Needed: the fixed pin on which a robot's balancing cylinder swings. It stands out from an iron column on one side only.

Measure from the column's machined face. Behind it is a 50 mm bore, 82 deep. In front, a sealed roller bearing, 40 × 68 × 38, has its middle 44 mm out. The bearing's inner ring must be held from both sides. On the outer side a steel disc does that, 54 across and 6.35 thick, with two 9 mm holes 20 apart. The cylinder's eye turns round the pin and has a 62 mm opening between 8 and 25 mm out.

The cylinder pulls square to the pin, 35 kN in fast moves and 48 kN if its relief disc bursts. The pin must neither turn nor creep out. Volume is 300 a year.

This is a cantilever, so bending at the column's face decides it. 48 kN × 44 mm is 2,110 Nm, and a 50 mm section has 12,270 mm³, which gives 172 N/mm². 42CrMo4 carries that with room for the repeated 35 kN.

The pin is turned from bar, and both seats are ground. The rear 80 mm measures 50.08, so it presses 0.08 tight into the bore and needs no other fastening.

A 56 mm collar runs from the face to 25 mm out. It stops the pin against the column when it is pressed in, and backs the bearing's inner ring. It clears the eye's 62 mm opening by 3 mm all round.

The bearing seat is 40.02 and 37.7 ± 0.1 long, a little less than the ring's nominal 38. A ring may be up to 0.12 mm narrower, and on a seat of the full 38 the disc would then stop on the pin's end and leave the ring unclamped. The longest seat, 37.8, still ends 0.08 short of the narrowest ring, 37.88, so the disc always presses the ring against the collar. Two M8 threads, 17 deep, take the disc's screws. Both ends have 1 mm chamfers to start the press fits.

The model, in CadQuery:

```python
"""Pivot pin. Z runs outward along its axis, and the column's machined face lies on z = 196."""

import cadquery as cq

PRESS = 0.02
BEARING_5008 = (40, 68, 38)
PIVOT_SEAT = 50
TAIL_FACE = 196
BALANCER_SIDE = 240

RACE = BEARING_5008[2] / 2
PIN_END = BALANCER_SIDE + RACE - 0.3  # short of the narrowest inner ring, so that the disc clamps the ring

# seat in the column
piece = (
    cq.Workplane("XY", origin=(0, 0, TAIL_FACE - 80))
    .circle((PIVOT_SEAT + 4 * PRESS) / 2)
    .extrude(80)
    .faces("<Z").edges().chamfer(1)
)

# collar
piece = (
    piece.faces(">Z").workplane()
    .circle(56 / 2)
    .extrude(BALANCER_SIDE - RACE - TAIL_FACE)
)

# bearing journal
piece = (
    piece.faces(">Z").workplane()
    .circle((BEARING_5008[0] + PRESS) / 2)
    .extrude(PIN_END - (BALANCER_SIDE - RACE))
    .faces(">Z").edges().chamfer(1)
)

# cap screws
result = (
    piece.faces(">Z").workplane()
    .pushPoints([(0, 10), (0, -10)])
    .hole(8, 17)
)
```
